A crawler's camera tilts between the two cheeks of a fork. Each cheek needs a sealed cover: over gears on one side, over the camera's wires on the other. One design should serve both, 240 a year.

Measure outward from the cheek's face and rearward from the tilt axis. Three gears, 36 mm across, stand at 0, 34 and 68 rearward and a 22 mm pinion at 95; they and their hubs reach 7.3 out. A sensor, 14 across and 2.4 thick, faces the tilt axis with its inner face 7.6 out; its thin lead runs to 113 rearward, 7.5 above the axis. The cheek is 62 high, round in front about the tilt axis, and ends 131 rearward, 1 mm before the carrier in which the fork turns. It has an O-ring groove round the gears and M3 threads: one 25 ahead, and pairs 25 above and below at 4, 64 and 124 rearward.

The whole fork also turns about its long axis, 50 mm inside the cheek's face. A lamp housing curves over it at 68 mm from that axis. Expect sewage, 10 m of water and knocks.

The cover turns under the lamp, so its outside is a cylinder about the fork's long axis. At 62.5 mm radius it clears the lamp by 5.5 mm, and a round back glances off obstacles.

Inside, one long room with ends of 18.6 mm radius leaves 0.6 mm round the gears. It is 7.5 mm deep, just over their hubs. Only the sensor and its lead need more, so they get a pocket 10 mm deep, and the wall elsewhere stays thicker. The thinnest places, beside the sensor and along the room's edge, keep about 2 mm. On the wires' side the pocket stays empty, which costs less than a second design.

Seven M3 screws press the flat rim onto the O-ring. The front one's head is sunk in the crown. The other six stand up to about 2 mm out of its flanks, and still clear the lamp by some 3 mm as the head turns.

It is milled from 6061, tumbled to break its edges, and anodised. The crown and the room are cut from opposite sides, in two settings.

The part in FreeCAD (millimetres):

```python
"""Cheek cover."""

import FreeCAD as App
import Part
from FreeCAD import Vector

SIDES = (1, -1)
FORE = Vector(0, -1, 0)
CLEAR = {1.6: 1.8, 2: 2.4, 2.5: 2.9, 3: 3.4, 4: 4.5, 5: 5.5, 6: 6.6, 8: 9}
SINK = {2.5: 5, 3: 6, 4: 7.5}  # counterbores for ISO 4762 heads
FORK_Y = (-52, -1)
CHEEK_X = (42, 50)
CHEEK_R = 31
COVER_CROWN = 62.5
TILT_Y = -132
CHEEK_SCREWS = [(TILT_Y - 25, 0), *[(y, s * 25) for s in SIDES for y in (-128, -68, -8)]]
CHEEK_SEAT, CHEEK_ROOM_R, CHEEK_ROOM_Y, CHEEK_ROOM_X = 55.5, 18.6, -28, 57.5
TILT_SENSOR = (14, 2.4)
SENSOR_X = 60
SENSOR_WAY = (-19, 7.5)


def prism(edges, amount):
    """Extrude a closed outline along +x."""
    return Part.Face(Part.Wire([e.toShape() for e in edges])).extrude(Vector(amount, 0, 0))


def slot(x, y0, y1, z0, z1, amount):
    """A slot along y with round ends, from x outward."""
    r, z = (z1 - z0) / 2, (z0 + z1) / 2
    a, b = Vector(x, y0 + r, z1), Vector(x, y0 + r, z0)
    c, d = Vector(x, y1 - r, z0), Vector(x, y1 - r, z1)
    return prism([
        Part.Arc(a, Vector(x, y0, z), b),
        Part.LineSegment(b, c),
        Part.Arc(c, Vector(x, y1, z), d),
        Part.LineSegment(d, a),
    ], amount)


def hole(x, y, z, diameter, depth):
    """A round hole along +x from its mouth."""
    return Part.makeCylinder(diameter / 2, depth, Vector(x, y, z), Vector(1, 0, 0))


def cheek_outline(x):
    a, b = Vector(x, TILT_Y, CHEEK_R), Vector(x, TILT_Y, -CHEEK_R)
    c, d = Vector(x, FORK_Y[1], -CHEEK_R), Vector(x, FORK_Y[1], CHEEK_R)
    return [
        Part.Arc(a, Vector(x, TILT_Y - CHEEK_R, 0), b),
        Part.LineSegment(b, c),
        Part.LineSegment(c, d),
        Part.LineSegment(d, a),
    ]


def cheek_room():
    return slot(CHEEK_X[1], TILT_Y - CHEEK_ROOM_R, CHEEK_ROOM_Y + CHEEK_ROOM_R, -CHEEK_ROOM_R, CHEEK_ROOM_R, CHEEK_ROOM_X - CHEEK_X[1])


def make_cheek_cover():
    """x runs outward from the fork's long axis, y rearward and z up. The cheek's face is x = 50, and the tilt axis lies at y = -132, z = 0. The crown is a cylinder about the long axis."""
    cover = prism(cheek_outline(CHEEK_X[1]), COVER_CROWN - CHEEK_X[1] + 1)
    cover = cover.common(Part.makeCylinder(COVER_CROWN, 200, Vector(0, 0, 0), FORE))
    cover = cover.cut(cheek_room())

    # for the tilt sensor and its lead
    depth = SENSOR_X - CHEEK_ROOM_X
    cover = cover.cut(hole(CHEEK_ROOM_X, TILT_Y, 0, TILT_SENSOR[0] + 0.1, depth))
    cover = cover.cut(slot(CHEEK_ROOM_X, TILT_Y - 2, SENSOR_WAY[0] + 2, SENSOR_WAY[1] - 2.7, SENSOR_WAY[1] + 1.5, depth))

    # Seat for the rim screw, open to the edge
    y, z = CHEEK_SCREWS[0]
    cover = cover.cut(slot(CHEEK_SEAT, y - 12, y + 3.2, z - 3.2, z + 3.2, 10))

    for y, z in CHEEK_SCREWS[1:]:
        cover = cover.cut(hole(CHEEK_SEAT, y, z, SINK[3], 10))
    for y, z in CHEEK_SCREWS:
        cover = cover.cut(hole(CHEEK_X[1], y, z, CLEAR[3], CHEEK_SEAT - CHEEK_X[1]))
    return cover.removeSplitter()


result = make_cheek_cover()
Part.show(result)
```
